The backbone of a walking toy (100,000 a year) carries an upright 66 mm drink can in front, pressed down with up to 30 N, and the drive behind. In mm across, up from the floor and back from its front face, it meets: the can, axis 42.5 in front, its 48 foot rim 5 up; two clamp rings, 24 and 98 up, each with a screw between 2.5 pegs at ±8.5 whose shoulders stop 5 in front; a 20 x 15 x 25 motor, shaft down, front face 24 up, axis 9.5 back; a worm-driven 2.5 axle, 14 up, 21 back, pressed toward the motor when the toy lies down; cover screws at (±15, 39) and (±10.3, 7.5); battery-case spigots, 6.6 across, at (-10, 73.5) and (10, 115); wire eyelets, 4 across, at (±17.5, 61.5); and screws for a rear leg at (0, 117.5) and eye wires at (±18, 117.5). The axle's gear is 19 across and 8.6 long over its hubs. The motor's leads come forward through the plate at (±4.5, 46.5) and one battery lead at (10.9, 61.5), and the rear leg has a key 6 wide, which reaches down to 120.5.

So many neighbours on two sides call for one moulding. I choose transparent ABS, a 2 mm plate parted on its front face, with the motor pocket and axle walls rising behind.

The can stands on a tongue 16 mm wide. Its foot bears 18.6 mm out, and two gussets support the first 9.8 mm. At 30 N the bare part sees about 26 MPa, against a yield near 42.

The axle lies in open notches, so it can be dropped in from behind. Their floors stop it 11.5 mm from the motor's axis, and their 0.25 mm of play lies on the far side. Weight on the axle then can't jam the worm.

The motor sits between side walls, with blades at its nose and two ribs behind its end. Ring pegs enter sockets in bosses 5 mm high, and the ring screws' heads are sunk, so that motor and battery case can lie over them. Ribs 1.2 mm thick stiffen the plate's front.

The model, in CadQuery:

```python
"""Spine. x runs across, y up from the floor, z back from the front face; names in _Y are places across, names in _Z are heights."""

import math
import cadquery as cq

CAN_Z = 5
LOWER_RING_Z, UPPER_RING_Z = 24, 98
SPINE_X = 42.5  # from the can's axis to the spine's front face, which is z = 0 here
AXLE_Z = 14
DRAFT, RIB_DRAFT = 1, 0.6
PLAY, FIT = 0.1, 0.3  # one moulding tolerance, and the play on the diameter of pegs and seats
LEAD_IN, ROOT_R = 0.3, 0.4
SCREW_D = 2.3
SCREW_L = 6
SCREW_SEAT_T = SCREW_L - 2 * SCREW_D  # under a head, so that two diameters engage
PILOT_D, CLEAR_D, HEAD_BORE_D = 1.8, 2.5, 4.8  # for the 2.3 mm tapping screw
BOSS_D = 5.5
CROWN_TIP, PEG_SHOULDER, PEG_Y, PEG_D = SPINE_X - SCREW_SEAT_T, 37.5, 8.5, 2.5
MODULE = 0.5
GEAR_TEETH = 36
WORM_PITCH_D = 5
CENTRES = (MODULE * GEAR_TEETH + WORM_PITCH_D) / 2
AXLE_D = 2.5
AXLE_SEAT_D, AXLE_LIP = AXLE_D + 0.25, 1.2
MOTOR_D = 20
MOTOR_FLATS = 15
MOTOR_L = 25
MOTOR_NOSE_D = 6
MOTOR_TAIL_D = 10
MOTOR_Z = 24  # its front face
MOTOR_TAG_Y = 4.5
MOTOR_TAG_Z = 46.5
PLATE_T, WALL = 2, 1.4
SPINE_FOOT, SPINE_TOP, SPINE_W = 3, 122.5, 30
HOUSING_W, HOUSING_TOP = 43, 25
MOTOR_BACK = PLATE_T + MOTOR_FLATS / 2  # the motor's axis, and the cover's rim
AXLE_BACK = MOTOR_BACK + CENTRES
SEAT_BACK = AXLE_BACK + (AXLE_SEAT_D - AXLE_D) / 2
POCKET_HALF = MOTOR_D / 2 + 0.15
SADDLE_HALF = POCKET_HALF + WALL
SADDLE_FOOT = MOTOR_Z - PLAY - WALL
THRUST_RIB_Y, THRUST_RIB_T = 9.5, 1.8
WELL_HALF, GABLE_T, GABLE_FOOT_W, GABLE_TOP_W = 4.5, 1.8, 14, 5
TONGUE_W, TONGUE_L, SHELF_L = 16, 21.5, 4
GUSSET_Y, GUSSET_TOP, GUSSET_L = 4.5, 12.5, 10.5
WINDOW_AT, WINDOW_SIZE = (14, 13.5), (9.6, 12)
RIB_Y, RIB_T, RIB_FOOT, RIB_STEP, RIB_TOP, FRAME_Y, FRAME_H = 5.8, 1.2, 48, 68, 93, 8.5, 3
TOP_BOSS_Z, TOP_BOSS_H, EYE_BOSS_Y, EYE_LOBE_R = 117.5, 4.5, 18, 5
LEG_BOSS_D = 2 * SCREW_D
WIRE_PIP, WIRE_PIP_Z, WIRE_PIP_H, WIRE_SLOT = 1.1, 121, 1.3, 1
TERMINAL_Y, TERMINAL_Z, TERMINAL_D, TERMINAL_H, TERMINAL_LOBE_R = 17.5, 61.5, 7, 6, 6
LEAD_HOLE_Y, LEAD_HOLE = 10.9, 2.6
LUG_D = 7.6
COVER_PEG_D = 5
COVER_PEG_TOP = 8.1
UPPER_LUG, LOWER_LUG = (15, 39), (10.3, 7.5)
COVER_SCREWS = [(side * y, z) for y, z in (UPPER_LUG, LOWER_LUG) for side in (-1, 1)]
CASE_SCREWS = [(-10, 73.5), (10, 115)]
RING_PAD_D, CASE_PAD_D, CASE_PAD_H, CASE_BOSS_D, CASE_BOSS_H = 8, 9.2, 1.6, 4.6, 5.5
SPIGOT_D, SPIGOT_H = 6.6, 1.5
EYELET_D = 4
EYELET_GRIP, EYELET_ROLL_D = 7.2, 5.2
LEG_KEY_W = 6
LEG_NOTCH = 2
LOOP_R = 1.5


def posts(spots, d, z0, z1):
    """Round bosses, d across at z0."""
    height = abs(z1 - z0)
    post = cq.Solid.makeCone(d / 2, d / 2 - height * math.tan(math.radians(DRAFT)), height,
                             cq.Vector(0, 0, 0), cq.Vector(0, 0, z1 - z0))
    return cq.Workplane("XY", origin=(0, 0, z0)).pushPoints(spots).eachpoint(lambda loc: post.moved(loc))


def blocks(spans, z0, z1, angle=DRAFT):
    """Walls and ribs over the spans (x0, x1, y0, y1) at z0."""
    walls = cq.Workplane("XY")
    for x0, x1, y0, y1 in spans:
        walls = walls.union(
            cq.Workplane("XY", origin=((x0 + x1) / 2, (y0 + y1) / 2, z0))
            .rect(abs(x1 - x0), abs(y1 - y0))
            .extrude(z1 - z0, taper=angle)
        )
    return walls


def holes(spots, d, mouth, floor, lead_in=LEAD_IN, angle=0.0):
    """Cored holes from the face at mouth to floor, with a chamfered lead-in, and draft if an angle is given."""
    r, depth = d / 2, abs(floor - mouth)
    profile = [(0, 0), (r + lead_in, 0), *([(r, lead_in)] if lead_in else []),
               (r - depth * math.tan(math.radians(angle)), depth), (0, depth)]
    pin = cq.Workplane("XZ").polyline(profile).close().revolve(360, (0, 0, 0), (0, 1, 0))
    if floor < mouth:
        pin = pin.rotate((0, 0, 0), (1, 0, 0), 180)
    return cq.Workplane("XY", origin=(0, 0, mouth)).pushPoints(spots).eachpoint(lambda loc: pin.val().moved(loc))


def pilots(spots, mouth, floor):
    """Holes in which the tapping screws cut their threads."""
    return holes(spots, PILOT_D, mouth, floor, angle=RIB_DRAFT)


def feet(part, z, *diameters):
    """The circles in which bosses of these diameters stand on the face at z."""
    rounds = part.edges("%CIRCLE").filter(lambda e: abs(e.Center().z - z) < 0.01 and e.IsClosed())
    return [e for e in rounds.vals() if any(abs(2 * e.radius() - d) < 0.01 for d in diameters)]


def prism(plane, points, reach):
    """A polygon on a plane, extruded to both sides."""
    return cq.Workplane(plane).polyline(points).close().extrude(reach, both=True)


def pair(x, y):
    return [(-x, y), (x, y)]


def pair_of_spans(x0, x1, y0, y1):
    return [(-x1, -x0, y0, y1), (x0, x1, y0, y1)]


def symmetric(half):
    """The closed outline of which the right half is given."""
    return [*half, *[(-x, y) for x, y in reversed(half) if x]]


def gable(play):
    """The outline, in height and depth, of the walls that carry the axle beside the gear."""
    return [(AXLE_Z - GABLE_FOOT_W / 2 - play, MOTOR_BACK), (AXLE_Z - GABLE_TOP_W / 2 - play, SEAT_BACK),
            (AXLE_Z + GABLE_TOP_W / 2 + play, SEAT_BACK), (AXLE_Z + GABLE_FOOT_W / 2 + play, MOTOR_BACK)]


half, rim = HOUSING_W / 2, MOTOR_BACK - 2 * PLAY
ring_screws = [(0, LOWER_RING_Z), (0, UPPER_RING_Z)]
ring_sockets = pair(PEG_Y, LOWER_RING_Z) + pair(PEG_Y, UPPER_RING_Z)
leg_boss, eye_bosses = [(0, TOP_BOSS_Z)], pair(EYE_BOSS_Y, TOP_BOSS_Z)
terminals = pair(TERMINAL_Y, TERMINAL_Z)

# top and outer walls of the drive housing, notched for the axle
housing = blocks(
    pair_of_spans(SADDLE_HALF, half, HOUSING_TOP - 1.7, HOUSING_TOP)
    + pair_of_spans(half - 1.8, half, SPINE_FOOT, HOUSING_TOP), PLATE_T, SEAT_BACK + AXLE_LIP, RIB_DRAFT
).intersect(prism("YZ", [
    (SPINE_FOOT, 0), (SPINE_FOOT, SEAT_BACK - 6.5), (AXLE_Z - 3.2, SEAT_BACK + AXLE_LIP), (AXLE_Z + 3.2, SEAT_BACK + AXLE_LIP),
    (AXLE_Z + 5, SEAT_BACK - 0.8), (HOUSING_TOP, SEAT_BACK - 0.8), (HOUSING_TOP, 0)], half + 1))

# the gear well's walls
well = blocks(
    pair_of_spans(WELL_HALF, WELL_HALF + GABLE_T, SPINE_FOOT, SADDLE_FOOT + 1), PLATE_T, SEAT_BACK - 2 * PLAY, RIB_DRAFT
).intersect(prism("YZ", [(SPINE_FOOT, 0), (SPINE_FOOT, MOTOR_BACK), *gable(0), (MOTOR_Z, MOTOR_BACK), (MOTOR_Z, 0)], half))

# behind the can's foot
gussets = blocks(
    pair_of_spans(GUSSET_Y - WALL / 2, GUSSET_Y + WALL / 2, SPINE_FOOT + 1, GUSSET_TOP + 1), 0, -GUSSET_L - 1, RIB_DRAFT
).intersect(prism("YZ", [(SPINE_FOOT, 0), (GUSSET_TOP, 0), (CAN_Z - 0.5, -GUSSET_L), (SPINE_FOOT, -GUSSET_L)], half))

# the can stands on its tongue
plan = (
    cq.Workplane("XZ", origin=(0, 10, 0))
    .polyline(symmetric([(half, 0), (half, -SHELF_L), (TONGUE_W / 2, -SHELF_L), (TONGUE_W / 2 - 0.5, -TONGUE_L)]))
    .close()
    .extrude(10)
    .edges("|Y and <Z").fillet(6.5)
    .edges("|Y").filter(lambda e: abs(abs(e.Center().x) - TONGUE_W / 2) < 1e-3).fillet(6)
    .edges("|Y").filter(lambda e: abs(e.Center().x) > half - 1e-3 and e.Center().z < -1).fillet(2)
)
shelf = blocks([(-half, half, SPINE_FOOT, CAN_Z + 0.15)], 0, -TONGUE_L, 0.5).intersect(plan)

spine = (
    cq.Workplane("XY")
    .polyline(symmetric([(half, SPINE_FOOT), (half, HOUSING_TOP), (SADDLE_HALF, HOUSING_TOP), (SADDLE_HALF, UPPER_LUG[1] - 2),
                         (UPPER_LUG[0], UPPER_LUG[1] + 3), (TERMINAL_Y, TERMINAL_Z - 4), (SPINE_W / 2, TERMINAL_Z), (SPINE_W / 2, TOP_BOSS_Z)]))
    .close()
    .extrude(PLATE_T)
    .moveTo(0, TOP_BOSS_Z).slot2D(2 * (EYE_BOSS_Y + EYE_LOBE_R), 2 * EYE_LOBE_R).extrude(PLATE_T)
    .pushPoints(terminals).circle(TERMINAL_LOBE_R).extrude(PLATE_T)
    .pushPoints(pair(*UPPER_LUG)).circle(LUG_D / 2).extrude(PLATE_T)
    .moveTo(0, SPINE_TOP).rect(LEG_KEY_W + FIT, 2 * LEG_NOTCH).cutBlind(PLATE_T)
)
# windows of the housing
windows = (
    cq.Workplane("XY")
    .pushPoints(pair(*WINDOW_AT)).rect(*WINDOW_SIZE).extrude(PLATE_T)
    .edges("|Z").fillet(0.6)
    .cut(cq.Workplane("XY").pushPoints(pair(*LOWER_LUG)).circle(LUG_D / 2).extrude(PLATE_T))
)
spine = spine.cut(windows).union(housing).union(well).union(gussets).union(shelf)

# motor pocket: side walls, and blades beside the nose and behind the end cap
spine = (
    spine
    .union(blocks(pair_of_spans(POCKET_HALF, SADDLE_HALF, SADDLE_FOOT, UPPER_LUG[1] - LUG_D / 2 - 0.2)
                  + pair_of_spans(MOTOR_NOSE_D / 2 + PLAY, SADDLE_HALF, SADDLE_FOOT, MOTOR_Z - PLAY), PLATE_T, rim, RIB_DRAFT))
    .union(blocks(pair_of_spans(POCKET_HALF + 0.5, SADDLE_HALF + 1, HOUSING_TOP - 1.7, HOUSING_TOP), PLATE_T, rim, RIB_DRAFT))
    .union(blocks(pair_of_spans(MOTOR_TAIL_D / 2 + PLAY, THRUST_RIB_Y, MOTOR_Z + MOTOR_L + PLAY, MOTOR_Z + MOTOR_L + PLAY + THRUST_RIB_T),
                  PLATE_T, rim - 1, RIB_DRAFT))
)

# axle seats, which widen from the axis to a lead-in
seat, flare = AXLE_SEAT_D / 2, AXLE_SEAT_D / 2 + PLAY / 2
axle_seats = (
    cq.Workplane("YZ", origin=(0, AXLE_Z, SEAT_BACK))
    .circle(seat)
    .extrude(half + 1, both=True)
    .polyline(symmetric([(seat, 0), (flare, AXLE_LIP - LEAD_IN), (flare + 2 * LEAD_IN, AXLE_LIP + LEAD_IN)]))
    .close()
    .extrude(half + 1, both=True)
)
spine = spine.cut(axle_seats)

# stiffening ribs on the can's side, and the frame round the motor's lead holes
rib_w, rib_l = 2 * RIB_Y, RIB_TOP - RIB_FOOT
rib_plan = cq.Workplane("XY", origin=(0, (RIB_FOOT + RIB_TOP) / 2, 0))
rib_inside = (
    rib_plan
    .placeSketch(cq.Sketch().rect(rib_w - 2 * RIB_T, rib_l - 2 * RIB_T).vertices().fillet(3 - RIB_T))
    .extrude(-RIB_T, taper=-DRAFT)
)
rib = (
    rib_plan
    .placeSketch(cq.Sketch().rect(rib_w, rib_l).vertices().fillet(3))
    .extrude(-RIB_T, taper=DRAFT)
    .cut(rib_inside)
)
cell_height = (MOTOR_TAG_Z - 2.1, MOTOR_TAG_Z + 2.1)
spine = (
    spine
    .union(rib)
    .union(blocks(pair_of_spans(RIB_Y - RIB_T, RIB_Y, MOTOR_TAG_Z + 3, RIB_STEP)
                  + pair_of_spans(FRAME_Y - WALL, FRAME_Y, LOWER_RING_Z + 2, MOTOR_TAG_Z)
                  + [(-FRAME_Y, FRAME_Y, MOTOR_TAG_Z - 3.3, MOTOR_TAG_Z + 3.6)], 0, -FRAME_H))
    .cut(blocks([(-1.3, 1.3, *cell_height), *pair_of_spans(MOTOR_TAG_Y - 2, MOTOR_TAG_Y + 2.2, *cell_height)], -FRAME_H, 0))
    # square holes for the leads
    .pushPoints(pair(MOTOR_TAG_Y, MOTOR_TAG_Z)).rect(3.4, 3.4).cutBlind(PLATE_T)
    .pushPoints(pair(LEAD_HOLE_Y, TERMINAL_Z)).rect(LEAD_HOLE, LEAD_HOLE).cutBlind(PLATE_T)
)

# ring mounts: a sunk screw between two sockets
spine = (
    spine
    .union(posts(ring_screws, RING_PAD_D, 0, CROWN_TIP - SPINE_X))
    .cut(posts(ring_screws, HEAD_BORE_D + PLAY, PLATE_T, 0))
    .cut(holes(ring_screws, CLEAR_D, 0, CROWN_TIP - SPINE_X, 0))
    .union(posts(ring_sockets, BOSS_D, 0, PEG_SHOULDER - SPINE_X))
    .cut(holes(ring_sockets, PEG_D + FIT, PEG_SHOULDER - SPINE_X, -0.5, angle=RIB_DRAFT))
)

# bosses for the long leg and the eye wires
spine = (
    spine
    .union(posts(leg_boss, LEG_BOSS_D, 0, -TOP_BOSS_H))
    .cut(pilots(leg_boss, -TOP_BOSS_H, 0.8))
    .union(posts(eye_bosses, BOSS_D, 0, -TOP_BOSS_H))
    .cut(pilots(eye_bosses, PLATE_T, -TOP_BOSS_H))
)

# two pips behind each eye lobe, for a wire that leaves upward
for x0 in (EYE_BOSS_Y - LOOP_R + WIRE_SLOT / 2, EYE_BOSS_Y - LOOP_R - WIRE_SLOT / 2 - WIRE_PIP):
    spine = spine.union(blocks(pair_of_spans(x0, x0 + WIRE_PIP, WIRE_PIP_Z, WIRE_PIP_Z + WIRE_PIP), PLATE_T, PLATE_T + WIRE_PIP_H))

# sockets for the battery case's spigots
spine = (
    spine
    .union(posts(CASE_SCREWS, CASE_PAD_D, 0, -CASE_PAD_H))
    .union(posts(CASE_SCREWS, CASE_BOSS_D, -CASE_PAD_H, -CASE_BOSS_H))
    .cut(posts(CASE_SCREWS, SPIGOT_D + FIT, PLATE_T, PLATE_T - SPIGOT_H))
    .cut(pilots(CASE_SCREWS, PLATE_T - SPIGOT_H, -CASE_BOSS_H))
)

# terminal bosses, with a recess behind for the eyelet's rolled end
spine = (
    spine
    .union(posts(terminals, TERMINAL_D, 0, -TERMINAL_H))
    .cut(holes(terminals, EYELET_D + FIT, -TERMINAL_H, 0, angle=RIB_DRAFT))
    .cut(holes(terminals, EYELET_D + PLAY, 0, PLATE_T, 0))
    .cut(posts(terminals, EYELET_ROLL_D + 2 * FIT, PLATE_T, EYELET_GRIP - TERMINAL_H))
)

# pegs for the cover
spine = (
    spine
    .union(posts(COVER_SCREWS, COVER_PEG_D, PLATE_T, COVER_PEG_TOP))
    .cut(pilots(COVER_SCREWS, COVER_PEG_TOP, PLATE_T))
)

spine = spine.newObject(feet(spine, 0, BOSS_D, TERMINAL_D, RING_PAD_D) + feet(spine, -CASE_PAD_H, CASE_BOSS_D)).fillet(ROOT_R)
spine = spine.newObject(feet(spine, 0, LEG_BOSS_D)).fillet(LEAD_IN)

result = spine
```
